A small tower rides up and down on a miniature rail, and this part holds the rail upright on the base. Zero is on the base's top, at the middle of the rail's back face; x points towards the carriage.

The rail is 12 mm wide and 100 mm long, with its middle at z = 57. Its M3 × 8 screws are 25 mm apart, at z = 19.5 to 94.5, and enter 4.5 mm. M4 × 16 countersunk screws come up through the 9 mm base; choose their places.

An M5 × 0.5 inductive sensor must look at the carriage's flank at x = 6, z = 94. The flank is at y = -13.5, and the range is 1.5 mm.

At the top of its travel the tower is pushed up with 45 N while a stop holds it 49 mm to the side of the push (along y). There is 112 mm of height, and 14 mm behind the rail. We build 300 a year.

The rail wants one flat, straight face, so I mill the column from solid aluminium: 30 mm wide, 10 mm thick and 108 mm high, just longer than the rail. Ten millimetres also gives the two M4 threads in its foot metal all round. They are 18 mm apart and 9 mm deep for 7 mm of screw.

The top stop bends it across its width: 45 × 49 = 2,200 N mm on 10 × 30² / 6 = 1,500 mm³ is 1.5 MPa. The top therefore stands free and needs no tie to the deck.

The sensor sits in a tab that is part of the column, so nothing can shift it against the rail. The tab reaches forward past the rail's side, from y = -22 to -15.5. With the sensor's end 1 mm beyond it, 1 mm is left to the flank, while the steel rail stays 8.5 mm away.

The part in FreeCAD (millimetres):

```python
"""Lift column."""

import math
import FreeCAD as App
import Part
from FreeCAD import Vector

PLATE_T = 9
BASE_Z = 3
FLOOR_Z = BASE_Z + PLATE_T
TOWER_W = 68
LEAD_Y = 62
RAIL_H = 13
RAIL_Z = 69
RAIL_HOLES = (-37.5, -12.5, 12.5, 37.5)
LEG_X = -TOWER_W / 2
COLUMN_X, COLUMN_T, COLUMN_W, COLUMN_H = LEG_X - RAIL_H, 10, 30, 108
COLUMN_SCREWS = [(COLUMN_X - COLUMN_T / 2, LEAD_Y + y) for y in (-9, 9)]
HOME_AT = (COLUMN_X + 6, LEAD_Y - 14.5, 106)
TAB_Y = (-22, -15.5)
TAB_H = 22
PITCH = {2: 0.4, 2.5: 0.45, 3: 0.5, 4: 0.7, 5: 0.8, 16: 1}


def about(centre, points):
    return [(centre[0] + x, centre[1] + y) for x, y in points]


def polar(p, r, angle):
    return p[0] + r * math.cos(math.radians(angle)), p[1] + r * math.sin(math.radians(angle))


def tapped(p, d, depth):
    """A blind thread over its pilot hole."""
    pilot = Part.makeCylinder((d - PITCH[d]) / 2, depth + 2 * PITCH[d], p)
    return pilot.fuse(Part.makeCylinder(d / 2, depth, p))


home = (HOME_AT[0] - COLUMN_X, TAB_Y[0], HOME_AT[2] - FLOOR_Z)
tab_z = COLUMN_H - TAB_H

# The inside corner is rounded, as a cutter leaves it
radius = 6.2
centre = (-COLUMN_W / 2 - radius, tab_z - radius)
arc = Part.Arc(*[Vector(0, *polar(centre, radius, a)) for a in (90, 45, 0)])
outline = Part.makePolygon([
    Vector(0, -COLUMN_W / 2, centre[1]),
    Vector(0, -COLUMN_W / 2, 0),
    Vector(0, COLUMN_W / 2, 0),
    Vector(0, COLUMN_W / 2, COLUMN_H),
    Vector(0, TAB_Y[0], COLUMN_H),
    Vector(0, TAB_Y[0], tab_z),
    Vector(0, centre[0], tab_z),
])
side = Part.Face(Part.Wire(Part.sortEdges(outline.Edges + [arc.toShape()])[0]))
column = side.extrude(Vector(-COLUMN_T, 0, 0))

tab = Part.makeBox(home[0] + 4.5, TAB_Y[1] - TAB_Y[0], TAB_H, Vector(0, TAB_Y[0], tab_z))
column = column.fuse(tab).removeSplitter()

holes = [
    Part.makeCylinder(3 / 2, COLUMN_T, Vector(-COLUMN_T, 0, RAIL_Z - FLOOR_Z + z), Vector(1, 0, 0))
    for z in RAIL_HOLES
]
holes.append(Part.makeCylinder(5 / 2, TAB_Y[1] - TAB_Y[0], Vector(*home), Vector(0, 1, 0)))
holes += [tapped(Vector(x, y, 0), 4, 9) for x, y in about((-COLUMN_X, -LEAD_Y), COLUMN_SCREWS)]
column = column.cut(holes)

result = column
Part.show(result)
```
